Lower half of a small quadcopter's folding arm, with hinge and motor seat. Datum: hinge axis at mid-width; u outward, v left, z up.

- Straddles a fixed knuckle, 18.8 mm wide, radius 6.3.
- Pin Ø3.48, its Ø7 head bearing at v = +12.1. At −v a Ø7.15 bush, its Ø8 × 0.5 flange ending at v = −12.1.
- A detent disc lies against the inner face at v = +9.6. Its key (10.6 along u, 4 wide, 1.3 deep) carries 0.76 N m and pushes outward with 140 N.
- Motor: axis at u = 78, seat at z = 15, leaning 2° toward +v; Ø28 flange with two M2.5 threads at ±9.5 along u, for screws 8 long.
- Upper shell: meets this one at z = 15, joined for good; its end face is the stop. Its tongue, 0.8 thick, reaches down to z = 13.4. It has a Ø1.9 dowel hole, 3 deep, at u = 5, v = 7.5, and a pilot for a 1.4 × 5 tapping screw at u = 59, v = 7.2.
- Leads in a Ø3.6 braid enter at u = 8.3, and rise into the motor at u = 78, v = −9.5.
- 100 N upward at the rotor.
- Outdoors, in rain; 3,000 a year.

The 100 N knock makes 7.8 N m. With the stop 15 mm above the pin, that is 520 N, or 260 N for each lug. I mould the shell in PA6-GF30, with 1.3 mm walls and lugs 3.1 mm thick. A shallow lattice leaves 1.9 mm, where in-plane bending reaches about 50 MPa, half of what the material bears.

Three slides form the lug faces, the bores and the keyway. The keyway leaves 1.1 mm under the pin, which presses it with about 65 MPa. The two bores differ, one for the pin and one for the flanged bush.

The motor stands on a rib and two posts, 8 mm across at the top and cut to the 2° lean. They leave 4.4 mm under the screw heads, so 3.6 mm of thread engages. Round the rim, a step 1.9 mm deep receives the upper shell's welded tongue. A slot 43 mm long and about 12 wide lets rotor wash through.

Rain runs in round the motor, and the pod's floor lies 1.5 mm below the arm's: with no drain, about 0.8 ml would stand under the motor. A Ø5 hole through the floor at u = 78, v = 0, between the two posts, lets it out.

CAD program (build123d, mm):

```python
"""Arm bottom CW. x is u and y is v; z counts from 19 below the hinge axis."""

import math
from build123d import *

ARM_LENGTH = 78
HINGE_Z = 19
SEAM = 34  # where all upper and lower shells meet
CANT = 2
SEATS = {hand: Pos(ARM_LENGTH, 0, SEAM) * Rot(-hand * CANT, 0, 0) * Pos(0, 0, -SEAM) for hand in (1, -1)}
ARM_WALL = 1.3
DRAFT = 1
ARM_ROWS = [(-62, 23, 46.4, 26.5), (-42, 19, 45, 26.5), (-21, 16, 43.2, 26.5), (0, 14, 41.6, 26.6), (25, 13.1, 39.8, 27.2), (50, 12.9, 38.7, 27.5), (72, 13.2, 38.2, 27.5)]
SLOT_U, SLOT_W = (13.5, 56.5), 11.8
POD_R, POD_TOP, POD_BOTTOM = 17.8, (16.3, 38.6), (15.2, 26)
POD_SCREW, POD_SCREW_Z, SHELL_SCREW = 9.5, 29.6, (59, 7.2)
SHELL_SCREW_Z, DOWELS = SEAM - 2.2, [(5, 7.5)]
SHEAR = (0.8, 1.6)
FLASH_TRAP = 0.3
SLOT_EASE = 0.8
KNUCKLE_R = 6.3
LUG_V = (9.6, 12.7)
PIN_D = 3.5
PIN_SEAT = 12.1
CAM_KEY = (10.6, 4, 1.3)
BUSH_D = 7.15
BUSH_FLANGE = (8, 0.5)
BRAID_D = 3.6  # the sleeve of the motor's leads
SUB, BOTH = Mode.SUBTRACT, Mode.INTERSECT
ALONG_Y = Rot(-90, 0, 0)


def lean(depth, draft=DRAFT):
    return abs(depth) * math.tan(math.radians(draft))


def block(x0, x1, y0, y1, z0, z1):
    return Solid.make_box(abs(x1 - x0), abs(y1 - y0), abs(z1 - z0), Plane((min(x0, x1), min(y0, y1), min(z0, z1))))


def post(d, z0, z1, at=(0, 0), draft=0):
    """A round post, d across at z0, that narrows toward z1 by its draft."""
    base = Plane((at[0], at[1], z0), z_dir=(0, 0, z1 - z0))
    return Solid.make_cone(d / 2, d / 2 - lean(z1 - z0, draft), abs(z1 - z0), base) if draft else Solid.make_cylinder(d / 2, abs(z1 - z0), base)


def rod(d, start, end, draft=0):
    way = Vector(end) - Vector(start)
    return Plane(start, z_dir=way) * post(d, 0, way.length, draft=draft)


def outline(points, r=0, inset=0, z=0):
    """A polygon (counterclockwise) with its sides moved in by inset, and rounded corners."""
    corners = []
    for a, b, c in zip(points[-1:] + points[:-1], points, points[1:] + points[:1]):
        n, m = (Vector(p[1] - q[1], q[0] - p[0]).normalized() for p, q in ((a, b), (b, c)))
        corners.append(Vector(*b, z) + (n + m) * (inset / (1 + n.dot(m))))
    face = Face(Wire.make_polygon(corners))
    return (face.fillet_2d(r, face.vertices()) if r else face).outer_wire()


def prism(points, z0, z1, r=0, draft=0, inset=0):
    """A polygon carried from z0 to z1; it narrows toward z1 by its draft."""
    if not draft:
        return Solid.extrude(Face(outline(points, r, inset, z0)), (0, 0, z1 - z0))
    step = lean(z1 - z0, draft)
    return Solid.make_loft([outline(points, r, inset, z0), outline(points, r and r - step, inset + step, z1)], ruled=True)


def slab(w, length, z0, z1, at=(0, 0), r=0, draft=0):
    return prism([(at[0] + sx * w / 2, at[1] + sy * length / 2) for sx, sy in ((-1, -1), (1, -1), (1, 1), (-1, 1))], z0, z1, r, draft)


def turned(profile):
    """The solid of revolution about z of a polygon of (r, z)."""
    return Solid.revolve(Face(Wire.make_polygon([(r, 0, z) for r, z in profile])), 360, Axis.Z)


def across(points, y0, y1):
    """A polygon of (x, z) carried along y."""
    return Solid.extrude(Face(Wire.make_polygon([(x, y0, z) for x, z in points])), (0, y1 - y0, 0))


def eased(body, r, way):
    """A body with the edges of its farthest face along way rounded."""
    return body.fillet(r, body.faces().sort_by(Axis((0, 0, 0), way))[-1].edges())


def pair(solid, about=Plane.YZ):
    return [solid, solid.mirror(about)]


def between(a, b, count):
    return [a + (b - a) * k / (count - 1) for k in range(count)]


def row_at(rows, s):
    """The row at station s, on curves that pass through the given rows and never overshoot them."""
    rates = [[(v - u) / (b[0] - a[0]) for u, v in zip(a, b)] for a, b in zip(rows, rows[1:])]
    slopes = [rates[0], *([2 * p * q / (p + q) if p * q > 0 else 0 for p, q in zip(a, b)] for a, b in zip(rates, rates[1:])), rates[-1]]
    k = min(max(sum(r[0] <= s for r in rows) - 1, 0), len(rows) - 2)
    h = rows[k + 1][0] - rows[k][0]
    t = (s - rows[k][0]) / h
    return [(1 + 2 * t) * (1 - t) ** 2 * a + t * (1 - t) ** 2 * h * p + t * t * (3 - 2 * t) * b + t * t * (t - 1) * h * q
            for a, b, p, q in zip(rows[k], rows[k + 1], slopes[k], slopes[k + 1])][1:]


def flank(y, w, kx, kz, ex, ez, wall):
    """Rim, knee and edge of a shell's side at y, moved in by wall. The rim lies past the seam, where the shell is cut off."""
    up = 1 if kz > SEAM else -1
    rim, knee, edge = Vector(w, y, SEAM), Vector(kx, y, kz), Vector(ex, y, ez)
    n, m = (Vector(-d.Z, 0, d.X).normalized() * up for d in (knee - rim, edge - knee))
    return Vector(w - wall, y, SEAM - up * (1 + wall / 2)), knee + (n + m) * (wall / (1 + n.dot(m))), edge + m * wall


def bow(rim, knee, edge):
    return Edge.make_bezier(rim, rim + (knee - rim) * 0.8, edge + (knee - edge) * 0.8, edge)


def other(p):
    return Vector(-p.X, p.Y, p.Z)


def section(y, w, kx, kz, ex, ez, crown, wall):
    """A shell's whole section at y: two flanks and a crown, or a flat bottom."""
    rim, knee, edge = flank(y, w, kx, kz, ex, ez, wall)
    if crown:
        handle = edge + (edge - knee).normalized() * (0.15 * ex)
        top = Edge.make_bezier(edge, handle, (0, y, (16 * (crown - wall) - 2 * edge.Z - 8 * handle.Z) / 6), other(handle), other(edge))
    else:
        if kz > ez:  # under a sloping flank too, the floor is a whole wall thick
            edge += (knee - edge) * ((ez + wall - edge.Z) / (knee.Z - edge.Z))
        top = Edge.make_line(edge, other(edge))
    return Wire([bow(rim, knee, edge), top, bow(other(edge), other(knee), other(rim)), Edge.make_line(other(rim), rim)])


def arm_body(u0, u1, up, wall):
    """The arm's skin along x from u0 to u1, above or below the seam."""
    wires = []
    for u in between(u0, u1, 7):
        w, top, bottom = row_at(ARM_ROWS, u)
        wires.append(section(u, *((w, w - 0.8, top - 0.5, w - 4.6, top - 0.25, top) if up > 0 else (w, w - 1.3, bottom, w - 4.5, bottom, None)), wall))
    return Solid.make_loft([wire.rotate(Axis.Z, -90) for wire in wires])


def end_cut(u, way, up, draft=0.7):
    """All that lies beyond an end face at u, which leans back from the seam by its draft."""
    far = SEAM - HINGE_Z
    return across([(u + way * lean(far, draft), SEAM - up * far), (u - way * lean(30, draft), SEAM + up * 30), (u + way * 30, SEAM + up * 30), (u + way * 30, SEAM - up * far)], -40, 40)


def beyond_seam(up, more=0):
    return block(-250, 250, -250, 250, SEAM + up * more, SEAM - up * 60)


def outer_arm(up, wall=0, open_ends=False):
    """The outer arm with its motor pod, above or below the seam."""
    r, z = POD_TOP if up > 0 else POD_BOTTOM
    slope, past = (POD_R - r) / abs(z - SEAM), 1 + wall
    side = wall * math.hypot(1, slope)
    pod = Pos(ARM_LENGTH, 0) * turned([(0, SEAM - up * past), (POD_R + slope * past - side, SEAM - up * past), (r + slope * wall - side, z - up * wall), (0, z - up * wall)])
    arm = arm_body(-2, ARM_ROWS[-1][0] - wall, up, wall)
    if not open_ends:
        arm = arm.cut(end_cut(0 if up > 0 else 0.2, -1, 1))
    return arm.fuse(pod).cut(slab(SLOT_U[1] - SLOT_U[0] + 2 * wall, SLOT_W + 2 * wall, SEAM - up * 4, SEAM + up * 10, (sum(SLOT_U) / 2, 0), 3 + wall, -1.5))


def weld_line(depth, z0, z1):
    """The arm's room at the seam, depth inside its wall, without the slot's ends."""
    us = between(2.5, ARM_ROWS[-1][0], 8)
    side = Edge.make_spline([(u, row_at(ARM_ROWS, u)[0] - ARM_WALL - 0.2 - depth, z0) for u in us])
    far = side.mirror(Plane.XZ)
    arm = Solid.extrude(Face(Wire([side, Edge.make_line(side @ 1, far @ 1), far, Edge.make_line(far @ 0, side @ 0)])), (0, 0, z1 - z0))
    return arm.fuse(post(2 * (POD_R - ARM_WALL - 0.1 - depth), z0, z1, (ARM_LENGTH, 0)))


def tongues(outer, inner, z0, z1, longer=0):
    """The strips between two depths inside the walls: round the arm and its pod, and along both sides of the slot."""
    u0, u1, v = SLOT_U[0] + 4 - longer, SLOT_U[1] - 4 + longer, SLOT_W / 2 + ARM_WALL + 0.15
    rim = weld_line(outer, z0, z1).cut(weld_line(inner, z0 - 1, z1 + 1), block(0, 3 - longer, -20, 20, 0, 60))
    return [rim, *pair(block(u0, u1, v + outer, v + inner, z0, z1), Plane.XZ)]


def slot_ease(up):
    """The slot's mouth is eased all round."""
    def wire(more, z):
        (u0, u1), half = SLOT_U, SLOT_W / 2 + lean(z - SEAM + up * 4, 1.5) + more
        corners = [(u0 + SLOT_W / 2 - half, -half), (u1 - SLOT_W / 2 + half, -half), (u1 - SLOT_W / 2 + half, half), (u0 + SLOT_W / 2 - half, half)]
        return outline(corners, 3 + half - SLOT_W / 2)
    (z0, z1), middle = (row_at(ARM_ROWS, u)[1 if up > 0 else 2] for u in SLOT_U), sum(SLOT_U) / 2
    flare = Solid.make_loft([Pos(-middle, 0, up * z) * wire(more, (z0 + z1) / 2) for more, z in ((-0.3, -SLOT_EASE - 0.6), (SLOT_EASE + 0.3, 0.6))], ruled=True)
    return Pos(middle, 0, row_at(ARM_ROWS, middle)[1 if up > 0 else 2]) * Rot(0, math.degrees(math.atan2(z0 - z1, SLOT_U[1] - SLOT_U[0])), 0) * flare


def lug_pockets(side):
    """The lattice on a lug's outer face, the recess inside its rim, and its bore for the pin (1) or the bush (-1)."""
    cells = [[(1.2, 25.3), (4, 25.3), (2.6, 28)], [(5, 25.3), (7.4, 25.3), (6, 28), (3.6, 28)], [(8.6, 25.1), (12, 28), (7.1, 28)], [(5.9, 24.4), (7, 22.7), (8, 24.4)]]
    rim = KNUCKLE_R - 1
    recess = rod(2 * rim, (0, PIN_SEAT, HINGE_Z), (0, 20, HINGE_Z)).fuse(across([(0, HINGE_Z + rim), (0, HINGE_Z), (rim - 0.1, HINGE_Z - 1), (6.2, 22.2), (4.8, HINGE_Z + rim)], PIN_SEAT, 20))
    bore = rod(PIN_D + 0.1 if side > 0 else BUSH_D + 0.05, (0, LUG_V[0] - 0.5, HINGE_Z), (0, 20, HINGE_Z))
    pockets = [*[across(c, LUG_V[1] - 1.2, 20) for c in cells], recess, bore]
    flange = rod(BUSH_FLANGE[0] + 0.2, (0, PIN_SEAT - BUSH_FLANGE[1] - 0.03, HINGE_Z), (0, 20, HINGE_Z))
    return pockets if side > 0 else [s.mirror(Plane.XZ) for s in (*pockets, flange)]


def pod_counterbores(more=0):
    return [post(4.8 + 2 * more, POD_SCREW_Z + more, 24, (ARM_LENGTH + s * POD_SCREW, 0), -DRAFT) for s in (1, -1)] + [post(3.1 + 2 * more, SHELL_SCREW_Z + more, 24, SHELL_SCREW, -DRAFT)]


def cam_key(play, reach):
    """The cam's key, which tapers toward its round end; with play, its keyway, which runs out toward the root."""
    length, width, depth = CAM_KEY
    side = lambda u: (width + play) / 2 - u * lean(1, 0.55)
    low, top = LUG_V[0] - 0.1 - 5 * play, LUG_V[0] + depth + play
    taper = prism([(-reach, -side(-reach)), (reach, -side(reach)), (reach, side(reach)), (-reach, side(-reach))], low, top)
    return taper & (post(length + 2 * play, low, top).fuse(block(-reach, 0, -width, width, low, top)) if play else post(length, low, top))


def cam_keyway():
    return Pos(0, 0, HINGE_Z) * ALONG_Y * cam_key(0.06, KNUCKLE_R + 1)


def arm_room():
    """Inside the lower shell, the floor is rounded into the walls of the pod and of the slot."""
    room = outer_arm(-1, ARM_WALL, True)
    slot = max((wire for face in room.faces() if face.center().Z < SEAM for wire in face.inner_wires()), key=lambda wire: wire.length)
    return eased(room.fillet(ARM_WALL / 2, slot.edges()), ARM_WALL / 2, (0, 0, -1))


hand = 1

r = KNUCKLE_R
with BuildPart() as lug:
    with BuildSketch(Plane.XZ.offset(-LUG_V[0] + 0.2)):
        with Locations((0, HINGE_Z)):
            Circle(r)
        with BuildLine():
            Polyline((14, 28), (14.2, 33), (0.2 - lean(1, 0.7), 33), (0.2 - lean(SEAM - HINGE_Z, 0.7), HINGE_Z), (6, HINGE_Z - 1.7))
            ThreePointArc((6, HINGE_Z - 1.7), (9, 23.6), (14, 28))
        make_face()
    extrude(amount=-(LUG_V[1] - LUG_V[0] + 0.2))
    add(slab(80, 10, 27, 10, (0, LUG_V[0] + 4.92), draft=0.55).fuse(block(-20, 20, LUG_V[0] - 0.08, 20, 27, 40)), mode=BOTH)
with BuildPart() as p:
    add(outer_arm(-1))
    add(pair(lug.part.solid(), Plane.XZ))
    add([arm_room(), beyond_seam(-1), slot_ease(-1)], mode=SUB)
    add(tongues(0, 2, SEAM - SHEAR[1] - FLASH_TRAP, SEAM + 1, 0.2), mode=SUB)  # the step that the upper shell is welded to
    add(slab(2, 40, SEAM, 26.8, (0.7, 0), draft=-0.7) & outer_arm(-1, ARM_WALL / 2))
    # seats of the motor, and the boss and the dowel that join the shells
    seats = [post(8, SEAM + 1, POD_BOTTOM[1] + 0.8, (ARM_LENGTH + s * POD_SCREW, 0), -DRAFT) for s in (1, -1)]
    seats.append(slab(1, 6, SEAM + 1, POD_BOTTOM[1] + 0.8, (ARM_LENGTH, 9.5), draft=-DRAFT))
    add([s.cut(SEATS[hand] * post(40, SEAM, SEAM + 5)) for s in seats])
    add([post(5.4, SEAM, 28.1, SHELL_SCREW, -DRAFT), *[post(3.4, SEAM, 27.4, at, -DRAFT) for at in DOWELS]])
    add([post(1.8, SEAM - 1, SEAM + 2.5, at) for at in DOWELS])
    add([s.cut(SEATS[hand] * post(40, POD_SCREW_Z, SEAM)) for s in pod_counterbores(0.3)[:2]] + pod_counterbores()[2:], mode=SUB)
    add([post(7.2, POD_BOTTOM[1] - 0.2, POD_BOTTOM[1] + 0.9, (ARM_LENGTH + s * POD_SCREW, 0), 45) for s in (1, -1)], mode=SUB)  # their mouths are eased
    add([post(3, SEAM + 1, 28, (ARM_LENGTH + s * POD_SCREW, 0), 0.6) for s in (1, -1)] + [post(1.6, SEAM + 1, 30, SHELL_SCREW)], mode=SUB)
    add([*lug_pockets(1), *lug_pockets(-1)], mode=SUB)
    add(cam_keyway(), mode=SUB)
    add(slab(BRAID_D + 1.2, 7, 25.5, 29.5, (r + 2, -0.9), 1), mode=SUB)  # the motor's leads come in here
    add(post(5, POD_BOTTOM[1] - 1, POD_BOTTOM[1] + ARM_WALL + 1, (ARM_LENGTH, 0)), mode=SUB)  # drains the pod, whose floor lies below the arm's

result = p.part
```
